Two upright lengthwise beams, 80 a year, stiffen the rear belly of an unmanned aircraft, hold its rear landing leg and sometimes carry an 11.5 kg battery tray through 3 g landings. With x aft from the front frame's rear face and heights from the flat belly's outside, each beam runs to a frame at x = 450 mm, both end frames being 6 mm thick with mortises from 35 to 45 mm high; it crosses a 6 mm frame at x = 77 and a 4 mm frame at x = 274, which both stand up to 24 mm under it, and sits over a plate 64 mm long, centred on x = 77, with faces at 4 and 12 mm. M6 bolts pass at x = 38 and 116, 22 mm up, and M5 bolts for the tray's lugs at about x = 158, 17 mm up, and x = 337, 32 mm up, while the belly itself rises 25 mm toward the rear end.

Everything this beam meets lies in one plane, so a flat profile does the job: 6 mm birch plywood, laser-cut and varnished.

The top edge is straight, 53 mm up. The lower edge follows the rising belly, so the depth falls from 49 mm at the front to about 24 mm at the rear. Tenons 10 mm tall enter both end frames. The two crossing frames are lifted into slots in the lower edge, and a recess takes the leg's plate, so a landing pushes the plate into the wood.

The slot at x = 274 leaves 29 mm of depth. With the tray's 85 N at each lug, and counting only the end frames as supports, the moment there is about 11 N m. That gives 11,000 / (6 x 29² / 6) = 13 MPa, well inside birch plywood's strength. I cut no lightening holes, which leaves full wood round the lug bolts.

CAD program (CadQuery, mm):

```python
"""Rear keelson. Frames the stern bay's opening, and carries the packs when they hang there.

Drawn in the aircraft's coordinates: the front frame's rear face lies at x = 166, and the flat belly's outside at z = 376.
"""

import math
import cadquery as cq

BOND = 0.1
SLACK = 0.3
PLY = 4
THICK_PLY = 6
POD_ROWS = (
    (-1289, 541, 8, 11, 554, 8, 576, 0.6),
    (-1275, 522, 16, 30, 553, 18, 595, 0.75),
    (-1240, 488, 33, 64, 550, 38, 625, 0.85),
    (-1170, 443, 68, 120, 546, 69, 681, 0.88),
    (-1050, 399, 118, 180, 540, 106, 756, 0.88),
    (-860, 376, 165, 219, 534, 132, 822, 0.88),
    (-700, 376, 177, 227, 531, 138, 834, 0.88),
    (-450, 376, 172, 213, 530, 139, 813, 0.8),
    (-250, 376, 158, 195, 530, 143, 764, 0.6),
    (-97, 376, 148, 181, 530, 146, 721, 0.4),
    (110, 376, 137, 167, 530, 144, 672, 0.35),
    (300, 376, 126, 153, 530, 136, 649, 0.3),
    (480, 389, 114, 139, 530, 124, 642, 0.3),
    (640, 403, 103, 126, 530, 113, 636, 0.3),
)
BELLY_Z, POD_END_X = 376, 622
FRAMES_X = {"rear wing": 163, "rear gear": 243, "aft": 440, "tail": POD_END_X - THICK_PLY / 2}
FRAME_T = {name: PLY if name == "aft" else THICK_PLY for name in FRAMES_X}
KEEL_LAP_Z = 400
REAR_KEEL_TOP = 429
LAPPED = ("rear gear", "aft")
REAR_TENON_Z = (411, 421)
PLATE_LIFT = 4
PACK_SCREWS_X = 90
BAY_X = 415
BAY_HATCH_LENGTH = 280
BAY_SPACER_HEIGHT = 6
BAY_BOLT_Z = 12
GEAR_RUNNER_LENGTH = 64
GEAR_T = 8
CLEAT_HEIGHT, CLEAT_BOLT_X = 20, 39  # of the cleats on the gear plates; their bolt, from the bow's middle


def between(table, x):
    """y at x, from points (x, y) in rising order."""
    k = min(max(sum(p[0] <= x for p in table), 1), len(table) - 1)
    (x0, y0), (x1, y1) = table[k - 1], table[k]
    return y0 + (y1 - y0) * (x - x0) / (x1 - x0)


POD_STEPS = [math.hypot(b[0] - a[0], max(abs(v - u) for u, v in zip(a[1:7], b[1:7]))) for a, b in zip(POD_ROWS, POD_ROWS[1:])]
POD_RUN = [sum(POD_STEPS[:k]) for k in range(len(POD_ROWS))]
POD_RATES = [[(v - u) / h for u, v in zip(a, b)] for a, b, h in zip(POD_ROWS, POD_ROWS[1:], POD_STEPS)]
POD_SLOPES = [POD_RATES[0], *([2 * p * q / (p + q) if p * q > 0 else 0 for p, q in zip(a, b)] for a, b in zip(POD_RATES, POD_RATES[1:])), POD_RATES[-1]]


def pod_row(run):
    """The row so far along the pod's outline, on curves that never overshoot the given rows."""
    k = min(max(sum(r <= run for r in POD_RUN) - 1, 0), len(POD_STEPS) - 1)
    h = POD_STEPS[k]
    t = (run - POD_RUN[k]) / h
    return [(1 + 2 * t) * (1 - t) ** 2 * a + t * (1 - t) ** 2 * h * p + t * t * (3 - 2 * t) * b + t * t * (t - 1) * h * q for a, b, p, q in zip(POD_ROWS[k], POD_ROWS[k + 1], POD_SLOPES[k], POD_SLOPES[k + 1])]


POD_RUN_AT = [(pod_row(run)[0], run) for run in range(-5, int(POD_RUN[-1]) + 6)]


def keel_z(x):
    return pod_row(between(POD_RUN_AT, x))[1]


def bay_place():
    """The flat seat of the stern bay's hatch, just clear of the belly; z points into the pod."""
    slope = (keel_z(BAY_X + PACK_SCREWS_X) - keel_z(BAY_X - PACK_SCREWS_X)) / (2 * PACK_SCREWS_X)
    half = BAY_HATCH_LENGTH // 2
    z = min(keel_z(BAY_X + x) - x * slope for x in range(-half, half + 1, 10)) - BOND
    return cq.Location((BAY_X, 0, z), (0, 1, 0), -math.degrees(math.atan(slope)))


CLEAT_Z = BELLY_Z + PLATE_LIFT + GEAR_T + CLEAT_HEIGHT / 2

bow = FRAMES_X["rear gear"]
start = FRAMES_X["rear wing"] + FRAME_T["rear wing"] / 2 + BOND
end, low = FRAMES_X["tail"] - FRAME_T["tail"] / 2 - BOND, BELLY_Z + PLATE_LIFT
rise = [(x, keel_z(x) + PLATE_LIFT) for x in (bow + GEAR_RUNNER_LENGTH / 2 + 2, end)]

# tenons into the rear wing's frame and the tail's
fore_tip = FRAMES_X["rear wing"] - FRAME_T["rear wing"] / 2 + BOND
aft_tip = FRAMES_X["tail"] + FRAME_T["tail"] / 2 - BOND
tenon_low, tenon_high = REAR_TENON_Z

# holes for the stern bay's lugs
seat = bay_place()
bolts = []
for x in (-PACK_SCREWS_X, PACK_SCREWS_X):
    at = (seat * cq.Location((x, 0, BAY_SPACER_HEIGHT + BAY_BOLT_Z))).toTuple()[0]
    bolts.append((at[0], at[2]))

result = (
    cq.Workplane("XZ")
    .polyline(
        [
            (start, low),
            *rise,
            (end, tenon_low),
            (aft_tip, tenon_low),
            (aft_tip, tenon_high),
            (end, tenon_high),
            (end, REAR_KEEL_TOP),
            (start, REAR_KEEL_TOP),
            (start, tenon_high),
            (fore_tip, tenon_high),
            (fore_tip, tenon_low),
            (start, tenon_low),
        ]
    )
    .close()
    .pushPoints(bolts)
    .circle(2.75)
    .pushPoints([(bow + way * CLEAT_BOLT_X, CLEAT_Z) for way in (-1, 1)])
    .circle(3.3)
    .extrude(THICK_PLY / 2, both=True)
)

# room for the gear's plate, and halvings over the frames that it crosses
notches = [(bow, GEAR_RUNNER_LENGTH + 2 * SLACK, GEAR_T + BOND)]
notches += [(FRAMES_X[name], FRAME_T[name] + SLACK, KEEL_LAP_Z + BOND - low) for name in LAPPED]
for x, width, height in notches:
    result = result.cut(cq.Workplane("XZ", origin=(x, 0, low)).rect(width, 2 * height).extrude(THICK_PLY, both=True))
```
